Pivot for the end of a lifting arm. The arm end is 59 mm wide over the flanges of two dry-running bushes, each 21.5 mm long with a 25 mm bore, one at each side. It sits between two welded lugs, 10 mm thick, with 25 mm bores and 60.2 mm between their inner faces.

The arm swings between 5 and 40 degrees under up to 15 kN across the pin. The bushes must be what turns; a pin that rotates in the lugs would wear them. However hard a fitter tightens it, the side play of the arm must not disappear. It has to come out again with ordinary spanners after years in the wet. There are four on each machine, 480 a year.

The pin must be clamped to the lugs while the arm stays free, and a shoulder does both. The shank is 79.8 mm long and the lugs measure 80.2 mm outside. The nut's washer therefore grips the lugs first. After 0.4 mm it meets the shoulder, and 0.8 mm of the arm's 1.2 mm side play remains.

It is turned from 42CrMo4 hexagon bar, so the 32 mm head needs no milling. The 24.9 mm shank is ground, because the dry bushes run on it. Each bush passes on 7.5 kN, 16 mm from the middle of its lug. That bends the pin with 0.12 kN m, or about 80 MPa.

The end has an M20 thread, smaller than the shank so that it passes the bushes unharmed. A short 20 mm neck centres the washer, and a relief gives the thread a clean start. The shank is hard-chromed, and ground to its 24.9 mm with at least 0.02 mm of chrome left on. Blackening alone hardly keeps rust off: in the wet the shank, with only 0.1 mm of play, would rust fast in the lugs and grow rough under the bushes, and the pin would not come out again after years. Head and thread are only blackened, so the pin is fitted with grease on the thread as well as in the lugs' bores.

The model, in build123d:

```python
"""Anchor pin."""

import math
from build123d import *

BEAM_W = 80
CHEEK_T = 6
CHEEK_OUT = BEAM_W / 2 + CHEEK_T
AXLE_D = 19.98
AXLE_AF = 27
AXLE_THREAD = 16
BUSH_WALL = 1.5  # wall and flange thickness
OUTER_X, INNER_X = 260, 200
PIN_D = 24.9  # ground, over the hard chrome
PIN_AF = 32
PIN_THREAD = 20
BOSS_L = 56
ARM_FACE = BOSS_L / 2 + BUSH_WALL
LUG_T = 10
LUG_PLAY = 0.6
LUG_X = ARM_FACE + LUG_PLAY + LUG_T / 2
PIN_PLAY = 0.4  # under the head and under the washer of a pivot pin
HOOK_T = 12
HOOK_PLAY = 0.3
RAM_EYE_W = 30  # width of the eye, along the pin
RAM_LUG_X = RAM_EYE_W / 2 + LUG_PLAY + LUG_T / 2


def chamfered(corners):
    """A half section (r, z) in which a corner (r, z, c) is broken by c."""
    out = []
    for k, (r, z, *c) in enumerate(corners):
        for other in (corners[k - 1], corners[(k + 1) % len(corners)]) if c else ():
            far = math.dist((r, z), other[:2])
            out.append((r + (other[0] - r) * c[0] / far, z + (other[1] - z) * c[0] / far))
        if not c:
            out.append((r, z))
    return out


def turned(corners):
    with BuildPart() as part:
        with BuildSketch(Plane.XZ):
            with BuildLine():
                Polyline(*chamfered(corners), close=True)
            make_face()
        revolve(axis=Axis.Z)
    return part.part


def hexagon(af, z, height):
    with BuildPart() as part:
        with BuildSketch(Plane.XY.offset(z)):
            RegularPolygon(af / 2, 6, major_radius=False)
        extrude(amount=height)
    return part.part


COARSE = {3: 0.5, 5: 0.8, 6: 1, 8: 1.25, 10: 1.5, 16: 2, 20: 2.5}
HEAD_H, THREAD_L, NECK_L, RELIEF_END = 13, {AXLE_THREAD: 26, PIN_THREAD: 29}, 1.5, 4.5
PINS = {  # across flats, shank, grip, thread
    "Pivot pin": (PIN_AF, PIN_D, OUTER_X - INNER_X + 2 * (ARM_FACE + PIN_PLAY), PIN_THREAD),
    "Anchor pin": (PIN_AF, PIN_D, 2 * LUG_X + LUG_T - 0.4, PIN_THREAD),
    "Ram pin": (PIN_AF, PIN_D, 2 * RAM_LUG_X + LUG_T - 0.4, PIN_THREAD),
    "Roller axle": (AXLE_AF, AXLE_D, 2 * CHEEK_OUT - 1, AXLE_THREAD),
    "Idler axle": (AXLE_AF, AXLE_D, 2 * CHEEK_OUT + 1, AXLE_THREAD),
    "Hook pin": (AXLE_AF, AXLE_D, HOOK_T + 2 * HOOK_PLAY, AXLE_THREAD)}


def pin_neck(name):
    """The neck centres a washer; a hook's pin has none, and is screwed home on its shoulder with thread locker."""
    return 0 if name == "Hook pin" else NECK_L


def pin_section(name):
    """The head lies below z = 0; shank, neck, relief and thread rise from there."""
    af, d, grip, thread = PINS[name]
    corner, root, relief = af / math.sqrt(3) + 0.5, thread / 2 - 0.7 * COARSE[thread], grip + pin_neck(name)
    neck = [(thread / 2, grip), (thread / 2, relief)] if relief > grip else []
    return [(0, -HEAD_H), (af / 2 - 1, -HEAD_H), (corner, -HEAD_H + 2), (corner, 0), (d / 2, 0), (d / 2, grip, 0.5), *neck,
            (root, relief), (root, grip + RELIEF_END), (thread / 2, grip + RELIEF_END), (thread / 2, grip + THREAD_L[thread], 1.5), (0, grip + THREAD_L[thread])]


name = "Anchor pin"

with BuildPart() as pin:
    add(turned(pin_section(name)))
    add(hexagon(PINS[name][0], -HEAD_H, 200), mode=Mode.INTERSECT)

result = pin.part
```
